At the rear of a bag sealer's heating ribbon, a 5 mm brass post stands in an 8 mm hole through the 2.5 mm floor of an aluminium well, and a spring leaf 10 mm wide is screwed on top of it. The well is 14.4 mm wide, its front wall is 7 mm from the post's axis, and its rear is open. The post's hexagon head is 8 mm across flats and 1.5 mm high, with its underside 1.2 mm above the floor. This part insulates post and leaf from the metal, which carries no current, and keeps both from turning while they are tightened; an insulator below takes 1.1 mm of the hole. 50,000 a year.

Two jobs, insulating and keying, fit in one block of transfer-moulded phenolic, which stays firm under a warm, clamped post. The block is 13 by 14 mm. With 0.2 mm on each side it can't turn in the well, and it stops 0.5 mm short of the front wall.

Below, a 7.8 mm spigot enters the hole by 1.1 mm and centres the post. A hexagonal pocket, 8.2 mm across flats, holds the post's head, so the nut can be tightened from below without a second spanner.

Across the top runs a channel 10.2 mm wide between walls 1.9 mm thick, which keeps the leaf straight under its screw. The channel's floor lies 0.2 mm below the top of the head. The leaf is therefore clamped on brass, and the contact doesn't depend on the plastic.

The part in CadQuery (millimetres):

```python
"""Leaf seat."""

import math
import cadquery as cq


def tan(degrees):
    return math.tan(math.radians(degrees))


DRAFT = 1
WELL_HALF = 7.2
WASHER_T, POST_FLATS, POST_HEAD = 1.2, 8, 1.5
SPIGOT_D = 7.8
SPIGOT_L = 1.1
SPIGOT_BORE = 5.2
POST_TOP = WASHER_T + POST_HEAD
LEAF_W = 10
CRADLE_L, CRADLE_HALF, CRADLE_H = 13, WELL_HALF - 0.2, POST_TOP + 2  # the leaf seat keys the leaf and its post in the well

cradle = (
    cq.Workplane("XY")
    .placeSketch(cq.Sketch().rect(CRADLE_L, 2 * CRADLE_HALF).vertices().fillet(1))
    .extrude(CRADLE_H, taper=DRAFT)
)

spigot = (
    cq.Workplane("XZ")
    .polyline([(0, -SPIGOT_L), (SPIGOT_D / 2 - 0.1, -SPIGOT_L), (SPIGOT_D / 2, 0), (0, 0)])
    .close()
    .revolve(360, (0, 0, 0), (0, 1, 0))
)

# leaf slot, widening upward by the draft
slot_floor, slot_top = POST_TOP - 0.2, CRADLE_H + 1
foot = LEAF_W / 2 + 0.1
head = foot + (slot_top - slot_floor) * tan(DRAFT)
slot = (
    cq.Workplane("YZ")
    .polyline([(-foot, slot_floor), (foot, slot_floor), (head, slot_top), (-head, slot_top)])
    .close()
    .extrude(CRADLE_L, both=True)
)

# hexagon with its corners on the x axis
post = (
    cq.Workplane("XY", origin=(0, 0, WASHER_T))
    .polygon(6, (POST_FLATS + 0.2) / math.cos(math.radians(30)))
    .extrude(POST_HEAD)
)

bore = cq.Workplane("XY").circle(SPIGOT_BORE / 2).extrude(CRADLE_H, both=True)

result = cradle.union(spigot).cut(slot).cut(post).cut(bore)
```
